Design the shaft that drives a lower feed roller in a bench wire stripper, at up to 500 rpm indoors; with two in each machine, 800 are needed a year. Measured backward from the mounting plate's front face, the roller's 10 mm bore with a 3 mm keyway lies from −38 to −14 mm and is held by an M4 end screw, a fixed bearing of 12 × 24 × 6 mm lies from 4 to 10 mm, a bearing of 8 × 22 × 7 mm whose outer ring floats lies from 82 to 89 mm, and an 8 mm bore pulley has its belt at 106 mm and an M5 set screw at 119 mm. The bearings' inner rings are 15.8 and 12.5 mm across outside. At worst the wire, at −30 mm, loads the roller with 140 N down and 2.7 / 0.0175 = 154 N along its run, and the belt pulls 300 N.

Both loads hang outside the bearings, so the shaft is thickest between them and steps down toward each end. It is turned from C45 bar, its journals are ground, and it is blackened.

A 15 mm collar runs from 10 to 80 mm and stops against the front bearing's inner ring. At the rear, 15 mm would foul more than the 12.5 mm ring, so the last 2 mm step down to 12 mm. Outside each journal the shaft is 0.025 mm thinner, and a bearing slides freely up to its press seat.

The roller's seat is 23.5 mm long, 0.5 mm shorter than the hub, so the end screw clamps the roller. A 3 × 16 mm key seat drives it. A 6 mm long flat takes the pulley's set screw.

Bending at the front bearing is 208 × 37 / 170 = 45 MPa. The 8 mm tail is the weakest place, with 300 × 20.5 / 50 = 123 MPa, which C45 bears.

The part in build123d (millimetres):

```python
"""Lower shaft."""

from build123d import *

SLIP = 0.02  # off a seat that a hub is pushed onto
PRESS = 0.02
JOURNAL_FIT = 0.005  # on a shaft, under a ball bearing (k5)
EDGE = 0.5  # chamfer on turned edges and at the mouth of a seat
PITCH = {3: 0.5, 4: 0.7, 5: 0.8, 6: 1, 8: 1.25}  # ISO 261 coarse
BEARING = {608: (8, 22, 7, 12.5), 624: (4, 13, 5, 6.9), 6001: (12, 28, 8, 17.1), 6002: (15, 32, 9, 20.4),  # ISO 15: bore, outside, width, inner ring
           6301: (12, 37, 12, 20), 6900: (10, 22, 6, 13.8), 6901: (12, 24, 6, 15.8)}
BEARING |= {f"F{number}": BEARING[number] for number in (6001, 6900, 6901)}
KEY_DEPTH = {3: (1.8, 1.4), 4: (2.5, 1.8), 5: (3, 2.3), 6: (3.5, 2.8)}  # DIN 6885: in the shaft, in the hub
HTD = {  # pitch: belt width, back, pitch line to land, half a tooth; pulley groove depth, mouth, floor, face, flange, hub
    3: dict(width=15, back=0.8, land=0.38, tooth=((0.35, 1.15), (0.65, 0.94), (0.88, 0.55), (1, 0)), depth=1.28, mouth=2, floor=1.84, face=16.5, flange=1.2, hub=7.5),
    5: dict(width=15, back=1.17, land=0.57, tooth=((0.58, 1.94), (1.07, 1.61), (1.44, 0.97), (1.6, 0)), depth=2.16, mouth=3.25, floor=3.05, face=17, flange=1.5, hub=8),
}
WIRE_Y = -30
PLATE_T = 10
ROLLER_W = 32
ROLLER_RECESS_DEEP = 8
ROLLER_Y = (WIRE_Y - ROLLER_W / 2, WIRE_Y + ROLLER_W / 2)
SHAFT_D = 10
SHAFT_NECK = 12
SHAFT_COLLAR = 15
SHAFT_FLAT = 0.5
FLAT_L = 6
SEAT_L, ROLLER_KEY, ROLLER_KEY_L, ROLLER_THREAD = ROLLER_W - ROLLER_RECESS_DEEP - 0.5, 3, 16, (4, 10)
MOTOR_PLATE_Y = (82, 92)
TAIL_D, TAIL_SHOULDER, SHAFT_END_Y, FEED_BELT_Y = 8, 2, 123.5, 106  # the belt runs behind the motor plate
FEED_PITCH = 3


def facing(x_dir, z_dir):
    def place(x, y, z, spin=0):
        return Location(Plane((x, y, z), x_dir, z_dir)) * Rot(0, 0, spin)
    return place


right = facing((0, 1, 0), (1, 0, 0))
down = facing((1, 0, 0), (0, 0, -1))


def span(size, middle=0):
    return middle - size / 2, middle + size / 2


def mid(ends):
    return (ends[0] + ends[1]) / 2


def size(ends):
    return abs(ends[1] - ends[0])


CUT = Mode.SUBTRACT
BELOW = (Align.CENTER, Align.CENTER, Align.MAX)


def block(x, y, z, mode=Mode.ADD):
    with Locations((mid(x), mid(y), mid(z))):
        Box(size(x), size(y), size(z), mode=mode)


def turned(*steps, mode=Mode.ADD):
    """Cylinders on the z axis, each as (diameter, from, to)."""
    for diameter, *ends in steps:
        with Locations((0, 0, mid(ends))):
            Cylinder(diameter / 2, size(ends), mode=mode)


def rims(part, diameter, *heights):
    """The circular edges of that diameter at those heights."""
    return [e for e in part.edges().filter_by(GeomType.CIRCLE) if abs(2 * e.radius - diameter) < 1e-3 and any(abs(e.arc_center.Z - z) < 1e-3 for z in heights)]


def drill(places, diameter, depth):
    with Locations(*places):
        Cylinder(diameter / 2, depth, align=BELOW, mode=CUT)


def tap(places, thread, depth):
    """Blind threads, the core hole three pitches deeper."""
    drill(places, thread, depth)
    drill(places, thread - PITCH[thread], depth + 3 * PITCH[thread])


def journal(number, shoulder, way):
    """The raised seat for an inner ring that lies on that side of its shoulder, as (diameter, from, to)."""
    bore, _, width, _ = BEARING[number]
    return bore + JOURNAL_FIT, *span(width, shoulder + way * width / 2)


def slot(places, length, width, depth):
    with BuildSketch(*places) as outline:
        SlotOverall(length, width)
    extrude(outline.sketch, amount=-depth, mode=CUT)


def flat(diameter, ends, angle=0):
    with Locations(Rot(0, 0, angle)):
        block((diameter / 2 - SHAFT_FLAT, diameter), span(diameter), ends, CUT)


def key_seat(diameter, key, length, z, angle=0):
    slot([Rot(0, 0, angle) * right(diameter / 2 + PRESS, 0, z, 90)], length, key, KEY_DEPTH[key][0] + PRESS)


def pulley_middle(pitch):
    return HTD[pitch]["hub"] + HTD[pitch]["flange"] + HTD[pitch]["face"] / 2


LOWER_JOURNAL = journal(6901, PLATE_T, -1)
REAR_JOURNAL = journal(608, MOTOR_PLATE_Y[0], 1)


def roller_end(shaft):
    """The keyed seat for a roller, tapped for its end screw."""
    tip = ROLLER_Y[1] - SEAT_L
    turned((SHAFT_D - SLIP, tip, ROLLER_Y[1]))
    chamfer(rims(shaft, SHAFT_D - SLIP, tip), EDGE)
    key_seat(SHAFT_D, ROLLER_KEY, ROLLER_KEY_L, tip + SEAT_L / 2)
    tap([down(0, 0, tip)], *ROLLER_THREAD)


def pulley_end(shaft):
    """The rear journal, and the seat behind it with its flat."""
    turned(REAR_JOURNAL, (TAIL_D - SLIP, MOTOR_PLATE_Y[0], SHAFT_END_Y))
    chamfer(rims(shaft, TAIL_D - SLIP, SHAFT_END_Y), EDGE)
    flat(TAIL_D, span(FLAT_L, FEED_BELT_Y + pulley_middle(FEED_PITCH) - HTD[FEED_PITCH]["hub"] / 2))


with BuildPart() as shaft:
    turned((SHAFT_NECK - SLIP, ROLLER_Y[1], MOTOR_PLATE_Y[0]), LOWER_JOURNAL, (SHAFT_COLLAR, PLATE_T, MOTOR_PLATE_Y[0] - TAIL_SHOULDER))
    roller_end(shaft)
    pulley_end(shaft)

result = shaft.part
```
